- Turns with a cross shaft and pushes or pulls one finger's chain of bars in a hand exoskeleton.
- Shaft: 6 mm square. At the arm's place one face has a dimple 2.5 wide and 0.85 deep, to fix it lengthwise. The arm must come off again for refitting.
- Chain: an M3 screw 50 mm from the shaft's axis, through two bars that straddle the arm, with 5.6 mm between them as far as 15 mm past the screw and 4.4 mm beyond. The chain leans a few degrees sideways to follow the finger.
- For smaller hands the screw must also fit about 40 and 32 mm out.
- Peak torque 4.4 N m, all on one arm if its finger is blocked; swing 135°.
- 80 a year.

At 50 mm, 4.4 N m is 88 N at the screw. The bars leave as little as 4.4 mm, so the arm is 4 thick, and 8 wide. Just outside the boss it bends with 88 × 42.5 / 42.7 = 88 MPa. Printed PLA bears about 45, so I use 7075-T6 plate, laser-cut, with the round holes drilled afterwards.

The boss is 12 square round a 6.2 seat, which leaves walls of 2.9. The seat's corners are cut out to a 0.5 radius: the square shaft then bears on flats, and the corner, the most stressed spot, isn't sharp. A 1.5 fillet leads from boss to arm.

An M2 thread through one wall takes a set screw into the shaft's dimple, so the arm slides off when it is loosened.

The eye is 3.6 and flares to 5 at both faces, which lets the chain lean. The two spare holes are 3.6 as well.

The part in build123d (millimetres):

```python
"""Arm."""

from build123d import *

SHAFT = 6
SHAFT_FIT = 0.2
ARM, ARM_T, ARM_BOSS, ARM_EYE, ARM_FLARE, ARM_SPARES = 50, 4, 12, 3.6, 5, (32, 40)
ARM_FILLET, ARM_CORNER, SEAT_RELIEF = 1.5, 0.4, 0.5
SET_SCREW = 2
BAR_W = 8
PIVOT, PIVOT_LEAD_IN = 3.1, 0.3  # the 3.1 is only a default: this arm's holes for the M3 screw are ARM_EYE wide


def bore_tool(d, length, mouth, depth):
    """What a hole along z takes away, centred, with a lead-in at both ends."""
    half = [(0, 0), (d / 2, 0), (d / 2, length / 2 - depth), (mouth / 2, length / 2), (0, length / 2)]
    with BuildPart() as tool:
        with BuildSketch(Plane.XZ):
            Polygon(*half, align=None)
            mirror(about=Plane.XZ)
        revolve(axis=Axis.Z)
    return tool.part


def pivot_tool(length, d=PIVOT):
    return bore_tool(d, length, d + 2 * PIVOT_LEAD_IN, PIVOT_LEAD_IN)


def arm_outline():
    side = SHAFT + SHAFT_FIT
    with BuildSketch() as outline:
        Rectangle(ARM_BOSS, ARM_BOSS)
        Rectangle(ARM + BAR_W / 2, BAR_W, align=(Align.MIN, Align.CENTER))
        fillet([v for v in outline.vertices() if abs(v.X - ARM_BOSS / 2) + abs(abs(v.Y) - BAR_W / 2) < 0.01], ARM_FILLET)
        fillet([v for v in outline.vertices() if abs(v.Y) > ARM_BOSS / 2 - 0.01 or v.X > ARM], ARM_CORNER)
        Rectangle(side, side, mode=Mode.SUBTRACT)
        with GridLocations(side, side, 2, 2):
            Circle(SEAT_RELIEF, mode=Mode.SUBTRACT)
    return outline.sketch


outline, spare, eye = arm_outline(), pivot_tool(ARM_T, ARM_EYE), bore_tool(ARM_EYE, ARM_T, ARM_FLARE, (ARM_FLARE - ARM_EYE) / 2)
with BuildPart() as arm:
    extrude(outline, amount=ARM_T / 2, both=True)
    with Locations(*[(x, 0) for x in ARM_SPARES]):
        add(spare, mode=Mode.SUBTRACT)
    with Locations((ARM, 0)):
        add(eye, mode=Mode.SUBTRACT)  # flared, so that the chain follows the finger's spread
    with Locations(Location((0, ARM_BOSS / 2, 0), (-90, 0, 0))):
        Hole(SET_SCREW / 2, ARM_BOSS / 2)  # M2

result = arm.part
```
